- The upper half of a kettle's steam whistle: with a flat plate below, it encloses the chamber that sounds.
- Datum: the plate's upper face, and the axis of the plate's 6 mm steam hole.
- A jet from that hole crosses the chamber and must leave opposite it, in line.
- The plate's edge folds over this part's rim. The fold takes a rim up to 32.4 mm across and 0.4 mm thick, and covers it inward to 29.2 mm across.
- Above the fold it passes a ring of 31.6 mm bore. Over it is a domed roof of 17.5 mm inside radius, centred 2.9 mm below the datum. Steam must get from the outlet to slots in that roof.
- Flow: 1.1 litres of steam a second at a normal boil.
- 100 °C, wet, food contact. 100,000 a year.

The chamber needs thin, true edges at its hole and must not rust, so it is a drawn cup of 0.4 mm stainless 304, pierced in the press.

It is 23 mm across inside and 7.5 mm high, which encloses about 3 cm³. The outlet is 6 mm, like the hole below. The steam passes each at 1.1 litres / 28 mm² = 39 m/s. Pitch and loudness at this spacing are still to be tested.

The flange spreads to 32.4 mm and lies close in the plate's fold, so the rim sets the two holes in line without a jig. The hole lies in the flat middle of the roof, clear of the 3 mm corner radius, where the draw leaves the sheet flat.

The cup's top is 7.9 mm above the plate. The domed roof is 14.6 mm up, so 6.7 mm remains for the steam to spread to the slots.

CAD program (CadQuery, mm):

```python
"""Whistle cup."""

import cadquery as cq

THIN_T = 0.4
PLATE_R, WHISTLE_R, WHISTLE_H, WHISTLE_HOLE = 17, 11.5, 7.5, 6  # the steam of 1.5 kW passes at 1.1 kPa

flange_r = PLATE_R - 2 * THIN_T
top_radius, foot_radius = 3, 2
thickness = THIN_T
hole = WHISTLE_HOLE

result = (
    cq.Workplane("XZ")
    .moveTo(hole / 2, WHISTLE_H)
    .lineTo(WHISTLE_R - top_radius, WHISTLE_H)
    .tangentArcPoint((WHISTLE_R, WHISTLE_H - top_radius), relative=False)
    .lineTo(WHISTLE_R, foot_radius)
    .tangentArcPoint((WHISTLE_R + foot_radius, 0), relative=False)
    .lineTo(flange_r, 0)
    .lineTo(flange_r, thickness)
    .lineTo(WHISTLE_R + foot_radius, thickness)
    .tangentArcPoint((WHISTLE_R + thickness, foot_radius), relative=False)
    .lineTo(WHISTLE_R + thickness, WHISTLE_H - top_radius)
    .tangentArcPoint((WHISTLE_R - top_radius, WHISTLE_H + thickness), relative=False)
    .lineTo(hole / 2, WHISTLE_H + thickness)
    .close()
    .revolve(360, (0, 0, 0), (0, 1, 0))
)
```
